Each eyepiece needs a part that holds its lenses and moves them along the axis when turned by hand, 4 dioptres or more either way. One dioptre takes 0.625 mm. Users want to read the setting against a dot on the barrel.

The datum is the barrel's upper end. The barrel has a counterbore 36.4 mm wide and 2.6 mm deep, then a 32 mm bore down to 21 mm. A fixed pin of 1.5 mm diameter stands in from the side, 10 mm down, with its tip 15 mm from the axis. The dot is on the opposite side of the barrel.

Two lenses of 25 mm diameter are cemented in, bulging sides, 3.7 mm high, facing each other 0.6 mm apart, with the middle of that gap 4.7 mm down at zero. A rubber eye guard with a 29.3 mm hole stretches onto the top. The turning is greased and must stop at both ends. 5,000 a year.

A helical groove on the fixed pin turns rotation into travel. With a lead of 7.5 mm, one dioptre is 360 x 0.625 / 7.5 = 30 degrees, so eleven ticks at 30 degree steps on the 36 mm rim read directly.

I turn the ring from 6061 aluminium tube and anodise it. The guide is 31.94 mm across, 0.06 mm under the bore, for grease. The groove is 1.6 mm wide for the 1.5 mm pin, with its root at 29.8 mm, 0.1 mm below the pin's tip. That leaves 2.4 mm of wall over the lower 25.05 mm lens seat. The upper one has 2.1 mm, where the ring is relieved to 29.2 mm under the rim.

A lip of 24 mm bore, 7.37 mm long, separates the lenses. Within 24 mm each bulge is 3.385 mm high, so lenses resting on the lip lie 7.37 - 2 x 3.385 = 0.6 mm apart. A 7 mm lip would leave only 0.23 mm. Above the rim, a 30 mm neck stretches the guard.

Turned inward, the rim meets the counterbore's floor after 3.1 mm, which is 5 dioptres. Outward, an M2 set screw in the groove meets the pin after the same travel.

The part in build123d (millimetres):

```python
"""Dioptre ring, drawn at zero: z runs outward, with the barrel's upper end at z = 141, the pin on +Y and the dot on -Y."""

from functools import cache
from math import radians, tan
from build123d import *

X = Vector(1, 0, 0)
Y = Vector(0, 1, 0)
CUT = Mode.SUBTRACT
PITCH = {2: 0.4, 2.5: 0.45, 3: 0.5, 4: 0.7, 5: 0.8, 6: 1, 7: 0.75, 22: 0.5, 26: 1}


def seat(at, out):
    """A place whose z points out of the face that it lies on."""
    out = Vector(out)
    return Plane(at, Y.cross(out) if abs(out.Y) < 0.7 else X - out * out.X / out.length**2, out).location


def hole(place, d, depth, tap=False, ream=False, sink=0):
    return dict(place=place, d=d, depth=depth, tap=tap, ream=ream, sink=sink)


def broken(outer, inner=(), edge=0.3):
    """A turned profile, as (diameter, height) up the outside and up the bore, with its square ends chamfered."""
    def chamfered(chain, step):
        (d0, z0), (d1, z1) = chain[0], chain[-1]
        foot = [(d0 + step, z0), (d0, z0 + edge)] if chain[1][0] == d0 else chain[:1]
        head = [(d1, z1 - edge), (d1 + step, z1)] if chain[-2][0] == d1 else chain[-1:]
        return [*foot, *chain[1:-1], *head]
    return chamfered(outer, -2 * edge), chamfered(inner, 2 * edge) if inner and inner[0][0] > 10 else inner


DIOPTRE = broken([(31.94, 124), (31.94, 137.5), (29.2, 137.5), (29.2, 141.5), (36, 141.5), (36, 145.5), (30, 145.5), (30, 148)], [(25.05, 124), (25.05, 132.615), (24, 132.615), (24, 139.985), (25.05, 139.985), (25.05, 148)])  # the lip holds the lenses 0.6 apart
HELIX_LEAD, HELIX_W, HELIX_ROOT, HELIX_Z = 7.5, 1.6, 29.8, 131  # a dioptre for each tick
DIOPTRE_TURN = 360 * 3.1 / HELIX_LEAD
TICKS, TICK_W, TICK_Z = [Rot(0, 0, 30 * k) * Pos(0, -18.2) for k in range(-5, 6)], 0.794, 143


def rect(x0, x1, y0, y1):
    return [(x0, y0), (x1, y0), (x1, y1), (x0, y1)]


def turned(outer, inner=()):
    with BuildPart() as body:
        with BuildSketch(Plane.XZ):
            Polygon(*[(d / 2, z) for d, z in (*outer, *(inner or [(0, outer[0][1]), (0, outer[-1][1])])[::-1])], align=None)
        revolve(axis=Axis.Z)
    return body.part


@cache
def peg(d, z0, z1, taper=0, bore=0):
    """Round, d across at z0, narrowing toward z1."""
    return turned([(d, z0), (d - 2 * abs(z1 - z0) * tan(radians(taper)), z1)], [(bore, z0), (bore, z1)] if bore else ())


def hole_form(place, d, depth, tap, ream, sink):
    """It ends in the drill's point; under a thread the core hole runs on for three pitches."""
    pitch = PITCH[d] if tap else 0
    mouth = [(sink + 0.6, 0.3), (d, (d - sink) / 2)] if sink else [(d, 0.6)]
    core = [(d - pitch, -depth), (d - pitch, -depth - 3 * pitch)] if tap else []
    return place * turned([*mouth, (d, -depth), *core], [(0, mouth[0][1]), (0, -depth - 3 * pitch - 0.3 * (d - pitch))])


def drilled(blank, holes):
    with BuildPart() as body:
        add(blank)
        add([hole_form(**h) for h in holes], mode=CUT)
    return body.part


DIOPTRE_STOP = hole(Rot(0, 0, -DIOPTRE_TURN - 6.7) * seat((0, 15.9, HELIX_Z - HELIX_LEAD * (DIOPTRE_TURN + 6.7) / 360), Y), 2, 4.5, tap=True)

with BuildPart() as groove:
    with BuildSketch(Plane.XZ):
        Polygon(*rect(HELIX_ROOT / 2, 16.5, -HELIX_W / 2, HELIX_W / 2), align=None)
    sweep(path=Edge.make_helix(HELIX_LEAD, HELIX_LEAD, 16), is_frenet=True)
with BuildPart() as ring:
    add(turned(*DIOPTRE))
    for turns in (-1.5, -0.5, 0.5):
        add(Pos(0, 0, HELIX_Z + turns * HELIX_LEAD) * Rot(0, 0, -90) * groove.part & peg(40, 120, 140), mode=CUT)
    add([p * peg(TICK_W, TICK_Z, TICK_Z + 3) for p in TICKS], mode=CUT)

result = drilled(ring.part, [DIOPTRE_STOP])
```
